At the end away from its motor, a ball screw stage needs one piece to tie its two guide shafts together and carry the screw's floating bearing. The datum is the screw's axis at this piece's outer face; the bed is 31 below.

- Two Ø16 shafts at 42.5 to each side, level with the screw. They stand 18 beyond their supports and end at the outer face.
- A flange bearing unit, 63 x 38, sits on the outer face. It has two Ø7 holes at 24 to each side, in ears 5.5 thick.
- The screw passes through. At the end of travel the nut's Ø20 nose enters 3.5 from the inner side.
- The carriage, 130 wide and up to 59 above the bed, stops against the inner face. Fixtures pass over at 59.
- A stalled motor pushes with 2.2 kN. A full-speed impact is put at 4.5 kN.
- Only the shaft supports may touch the bed.
- 400 a year.

The impact decides how the shafts are held. Each seat is slit 1.5 wide to the outer edge and closed by an M5 screw 16.5 from the shaft's axis. At 5,500 N the lever gives 5,500 x 24.5 / 8 = 16.8 kN on the shaft. Two faces at a friction of 0.1 hold 3.4 kN, so the pair holds 6.7 kN, to be tested.

The block is milled from 6061-T6 bar, with both seats and the screw's hole square to its faces. It is 18 thick, as far as the shafts stand out, and M6 x 16 screws for the bearing unit get 10.5 mm of thread. The Ø24 hole clears the nut's nose by 2 all round.

The top is at 55 above the bed, 4 below passing fixtures. It steps down to shoulders at 46, where the clamp screws go in from above. The underside hangs 0.5 clear of the bed.

CAD program (build123d, mm):

```python
"""Free-end block."""

from math import radians, tan
from build123d import *

AXIS_HEIGHT = 31  # rails and blocks stand taller than the 25 of an SBR16 support, so that the motor and its flange clear a flat bed
SHAFT_D, SHAFT_OFFSET = 16, 42.5
LEAD_IN = 0.5
PITCH = {3: 0.5, 4: 0.7, 5: 0.8, 6: 1.0}
CLEARANCE = {4: 4.5, 5: 5.5}
COUNTERBORE = {4: 8, 5: 9.5}
DRILL_POINT, CHIP_ROOM = 140, 3
BLOCK_W, BLOCK_TOP, BLOCK_SHOULDER = 133, 24, 15
BED_GAP = 0.5  # the blocks hang on the shafts, and only the rails touch the bed
CROWN_W, CROWN_CORNER = 102, 5
FREE_BLOCK_T = 18
SLIT, CLAMP_OFFSET, CLAMP_SINK = 1.5, 59, 5
CLAMP_TAP = 12
NOSE_HOLE_D = 24
UNIT_SPAN = 48
UP = (Align.CENTER, Align.CENTER, Align.MIN)


def both_sides(half):
    """A whole outline from its right half."""
    return half + [(-x, *rest) for x, *rest in reversed(half)]


def front(z=0):
    return Plane((0, 0, z), (1, 0, 0), (0, 0, -1))


def back(z):
    return Plane.XY.offset(z)


def facing(point, way):
    return Plane(point, (0, 0, 1), way)


def turned(*profile):
    """The solid of revolution of a profile of (diameter, z)."""
    with BuildPart() as solid:
        with BuildSketch(Plane.XZ):
            Polygon(*[(d / 2, z) for d, z in profile], align=None)
        revolve(axis=Axis.Z)
    return solid.part


def point_length(d, angle=DRILL_POINT):
    return d / 2 / tan(radians(angle / 2))


def tapped_hole(size, depth, drilled=None, point=DRILL_POINT):
    core, drilled = size - PITCH[size], drilled or depth + CHIP_ROOM
    return turned((0, 0), (size, 0), (size, -depth), (core, -depth), (core, -drilled), (0, -drilled - point_length(core, point)))


def through_seat(d, length):
    mouth = d + 2 * LEAD_IN
    return turned((0, 0), (mouth, 0), (d, -LEAD_IN), (d, LEAD_IN - length), (mouth, -length), (0, -length))


def counterbored_hole(size, sink, depth):
    head, shank = COUNTERBORE[size], CLEARANCE[size]
    return turned((0, 0), (head, 0), (head, -sink), (shank, -sink), (shank, -depth), (0, -depth))


BLOCK_OUTLINE = both_sides([(BLOCK_W / 2, BED_GAP - AXIS_HEIGHT), (BLOCK_W / 2, BLOCK_SHOULDER), (CROWN_W / 2, BLOCK_SHOULDER),
                            (CROWN_W / 2, BLOCK_TOP - CROWN_CORNER), (CROWN_W / 2 - CROWN_CORNER, BLOCK_TOP)])
SHAFTS = [(SHAFT_OFFSET, 0), (-SHAFT_OFFSET, 0)]
UNIT_HOLES = [(UNIT_SPAN / 2, 0), (-UNIT_SPAN / 2, 0)]


def clamp_block(thickness):
    """What the two end blocks share: the outline, and a slit seat with its clamp screw for each shaft."""
    with BuildPart() as block:
        with BuildSketch():
            Polygon(*BLOCK_OUTLINE, align=None)
        extrude(amount=thickness)
        with Locations(back(thickness)), Locations(SHAFTS):
            add(through_seat(SHAFT_D, thickness), mode=Mode.SUBTRACT)
        with Locations([facing((side * CLAMP_OFFSET, BLOCK_SHOULDER, thickness / 2), (0, 1, 0)) for side in (1, -1)]):
            add(counterbored_hole(5, CLAMP_SINK, BLOCK_SHOULDER), mode=Mode.SUBTRACT)
            with Locations((0, 0, -BLOCK_SHOULDER)):
                add(tapped_hole(5, CLAMP_TAP), mode=Mode.SUBTRACT)
        with Locations([(side * CLAMP_OFFSET, 0) for side in (1, -1)]):
            Box(2 * (CLAMP_OFFSET - SHAFT_OFFSET), SLIT, thickness, align=UP, mode=Mode.SUBTRACT)
    return block.part


with BuildPart() as block:
    add(clamp_block(FREE_BLOCK_T))
    with Locations(front()):
        add(through_seat(NOSE_HOLE_D, FREE_BLOCK_T), mode=Mode.SUBTRACT)
        with Locations(UNIT_HOLES):
            Hole(6 / 2)

result = block.part
```
